Two circuit boards, each 120 x 90 mm with M3 holes at 55 and 40 mm from its middle, hang in the belly of an outdoor robot and must come out downward together for repair. The opening in the 3 mm floor measures 256 x 94 mm; from its centre the boards' middles lie 66 mm to each side, and M4 nuts wait in the floor at 135 mm sideways and 40 mm fore and aft. The part closes the opening against splashes from the road about 115 mm below, takes heat from motor boards through 5 mm pads, and lets out any water that gathers inside through a bought valve for an 8 mm hole in 3 mm sheet; 200 a year.

One flat plate can be lid, carrier and heat sink at once. Aluminium spreads the boards' heat, and its whole underside lies in the street's air. I cut it by laser from 3 mm sheet, the thickness that the drain valve grips.

At 282 x 120 mm it laps the opening by 13 mm all round. That gives a band for non-setting sealant and room for four 4.5 mm screw holes outside the opening's edge. Eight 4.2 mm holes take pressed-in standoffs, 8 mm long from the underside, so the boards stand 5 mm above the plate, the height of the pads.

The valve's hole is in the middle, between the boards. Tumbling rounds the edges for the hands that take it down, and black anodising resists salt and radiates well.

The part in OpenSCAD (millimetres):

```openscad
// Board tray.
// Carries two boards, cools them, and drops out of the belly with them.
// It is bedded in non-setting sealant.

$fn = 96;

SIDES = [1, -1];
PAN_T = 3;
VALVE_D = 8;
BOARD_HOLES = [for (x = [55, -55], y = [40, -40]) [x, y]];
TRAY_HALF = [141, 60];
TRAY_R = 8;
BOARD_X = 66;
TRAY_HOLES = [for (x = [135, -135], y = [40, -40]) [x, y]];
CLEAR_M4 = 4.5;  // ISO 273 medium
STANDOFF_HOLE = 4.2;

TRAY_STANDOFFS = [for (s = SIDES, p = BOARD_HOLES) [s * BOARD_X + p[0], p[1]]];

module rounds(d, points) {
    for (p = points)
        translate(p) circle(d = d);
}

module tray_outline(r) {
    offset(r = r)
        square([2 * (TRAY_HALF[0] - r), 2 * (TRAY_HALF[1] - r)], center = true);
}

module board_tray() {
    linear_extrude(height = PAN_T)
        difference() {
            tray_outline(TRAY_R);
            rounds(CLEAR_M4, TRAY_HOLES);
            rounds(STANDOFF_HOLE, TRAY_STANDOFFS);
            rounds(VALVE_D, [[0, 0]]);
        }
}

board_tray();
```
